Design the motor-side half of a gearbox for a rolling dog toy. The same piece serves the left and right drives, the second turned half round about the vertical: 100,000 a year. Origin on the wheel axis in the plane of the motor's face, z toward the wheel, y up.

- **Motor** at (0, −4): boss 6.1 diameter and 1.6 high, M2 threads 6.15 to each side.
- **Gear pins**, 1.5 mm, held by the lid: at (7.0, −0.13) ending at z = 0.3, and at (3.63, 7.13) ending at z = 0.7.
- **Gears**, up to 5.9 mm radius: from z = 2.0 on the first pin and 5.4 on the second, with 0.1 mm of end play.
- **Lid** at z = 13.5, with screw holes for 1.7 × 6 at (11.55, 6.65) and (−7.9, 4).
- **Room**: radius 15.5, x from −10.7 to 14.4. A weight lies below y = −8.4 and carries the drive.

On one side a circuit board stands at x = −10.7. Its charging socket, centred at y = −3.5, z = 8.7, needs backing against a plug pushed with up to 35 N. Tooth forces reach 8 N.

Gear centres must hold while 8 N pushes the pins apart, so I mould it in glass-filled nylon, which is stiff and tolerates grease. The walls are 0.95 mm and the floor is 1.6 mm.

The outline is a 15.2 mm circle cut off at x = −9.7 and 14.2 and at y = −8.4. This clears the room in both positions, save at the bottom, where the rim rests on the weight. On the short side two full-length ribs stand 4 mm above and below the socket's centre and take the plug's push. They reach to 0.05 mm behind the board at the rim and, through their draft, to 0.09 mm at z = 8.7, where the socket's centre lies.

The motor's boss centres in a 6.15 mm hole, and two countersunk screws hold it from inside, flush with the floor. Each gear runs against a raised thrust face. The pin's free end sits there in a 1.54 mm hole, and a cone finds the pin as the case goes on blind. The first pin's hole runs through the floor and the motor's face shuts it. The mould parts at the rim, with all drafts opening toward it.

The part in CadQuery (millimetres):

```python
"""Gearbox case."""

import math
import cadquery as cq

DRAFT, RIB_DRAFT, CORNER_R = 1, 0.5, 0.4
END_RIB_T = 1
MOTOR_X = 29.5
MOTOR_Z = -4
MOTOR_SCREW_Y = 6.15
MOTOR_BOSS_D = 6.1
FINE, COARSE = (0.4, 12, 28, 0.3), (0.5, 10, 22, 0.35)
FIRST_X = 31.5
SECOND_X = 34.9
PIN_XS = (29.8, 30.2)
PIN_SEAT = 1.54
FIRST_PIN_R = 7
GEAR_PLAY = 0.1
THRUST_D = 3.2
PIN_LEAD = 0.4
CASE_R, CASE_SIDE, CASE_SHORT, CASE_BOTTOM, CASE_H, CASE_WALL, CASE_FLOOR = 15.2, 14.2, 9.7, 8.4, 13.5, 0.95, 1.6
CASE_SCREWS, CASE_BOSS_D = [(11.55, 6.65), (-7.9, 4)], 3.5
MOTOR_SCREW = (2, 4, 3.8, 1.2)
SMALL_PILOT = 1.4
SMALL_DEPTH = 5.6
M2_CLEAR = 2.3
BOARD_Y = -10.7
USB_AT = (38.2, -3.5)
USB_RIB_Y = 4
USB_RIB_GAP = 0.05


def slope(angle):
    return math.tan(math.radians(angle))


def centre_distance(stage):
    return stage[0] * (stage[1] + stage[2]) / 2


def pin_place(radius, other, distance):
    """The point at a radius from the axle that lies a distance on from another axis."""
    reach = math.hypot(*other)
    angle = math.atan2(other[1], other[0]) + math.acos((radius ** 2 + reach ** 2 - distance ** 2) / (2 * radius * reach))
    return radius * math.cos(angle), radius * math.sin(angle)


MOTOR_AT = (0, MOTOR_Z)
MOTOR_SCREWS = [(-MOTOR_SCREW_Y, MOTOR_Z), (MOTOR_SCREW_Y, MOTOR_Z)]
FIRST_AT = pin_place(FIRST_PIN_R, MOTOR_AT, centre_distance(FINE))
SECOND_AT = pin_place(centre_distance(COARSE), FIRST_AT, centre_distance(FINE))


def case_outline(inset=0, bosses=False):
    outline = (
        cq.Sketch()
        .circle(CASE_R - inset)
        .push([((CASE_SIDE - CASE_SHORT) / 2, inset - CASE_BOTTOM + CASE_R)])
        .rect(CASE_SHORT + CASE_SIDE - 2 * inset, 2 * CASE_R, mode="i")
        .reset()
    )
    if bosses:
        outline = outline.push(CASE_SCREWS).circle(CASE_BOSS_D / 2 + inset - CASE_WALL, mode="s").reset()
    return outline.clean()


def case_body(inset, floor, bosses=False):
    """The case's outside, or its room, drafted down from the rim."""
    height = CASE_H - floor
    bottom = case_outline(inset + height * slope(RIB_DRAFT + 0.1), bosses)
    rim = case_outline(inset, bosses).moved(cq.Location((0, 0, height)))
    return cq.Workplane("XY", origin=(0, 0, floor)).placeSketch(bottom, rim).loft(ruled=True)


# two ribs on the short side stand behind the board, above and below the charging socket
rib_length = -BOARD_Y - CASE_SHORT + CASE_WALL / 2
ribs = (
    cq.Workplane("XY", origin=(0, 0, CASE_H))
    .pushPoints([(BOARD_Y + USB_RIB_GAP + rib_length / 2, USB_AT[1] + side * USB_RIB_Y) for side in (-1, 1)])
    .rect(rib_length, END_RIB_T + 0.2)
    .extrude(-CASE_H, taper=RIB_DRAFT)
)

room = case_body(CASE_WALL, CASE_FLOOR, bosses=True)
room = room.faces("<Z").edges().sort(lambda e: e.Length())[-2:].fillet(CORNER_R)

case = case_body(0, 0).union(ribs).cut(room)

# the first pin's hole goes through, and the motor's face shuts it
for at, gear_x, floor in ((FIRST_AT, FIRST_X, 0), (SECOND_AT, SECOND_X, PIN_XS[1] - GEAR_PLAY - MOTOR_X)):
    thrust = gear_x - GEAR_PLAY - MOTOR_X
    seat = cq.Workplane("XY", origin=(0, 0, thrust))
    pad = seat.pushPoints([at]).circle(THRUST_D / 2).extrude(CASE_FLOOR - thrust, taper=-DRAFT)
    case = (
        case.union(pad)
        .copyWorkplane(cq.Workplane("XY", origin=(0, 0, thrust)))
        .pushPoints([at])
        .cskHole(PIN_SEAT, PIN_SEAT + 2 * PIN_LEAD, 90, thrust - floor)
    )

motor_hole = cq.Workplane("XY", origin=(*MOTOR_AT, 0)).circle(MOTOR_BOSS_D / 2 + 0.025).extrude(CASE_FLOOR + CORNER_R)
motor_lead = cq.Solid.makeCone(MOTOR_BOSS_D / 2 + 0.325, MOTOR_BOSS_D / 2 + 0.025, 0.3, cq.Vector(*MOTOR_AT, 0))
case = case.cut(motor_hole).cut(cq.Workplane(obj=motor_lead))

case = (
    case.copyWorkplane(cq.Workplane("XY", origin=(0, 0, CASE_FLOOR)))
    .pushPoints(MOTOR_SCREWS)
    .cskHole(M2_CLEAR, MOTOR_SCREW[2] + 2 * MOTOR_SCREW[3] - (MOTOR_SCREW[2] - MOTOR_SCREW[0]), 90, CASE_FLOOR)
    .copyWorkplane(cq.Workplane("XY", origin=(0, 0, CASE_H)))
    .pushPoints(CASE_SCREWS)
    .hole(SMALL_PILOT, SMALL_DEPTH)
)

result = case
```
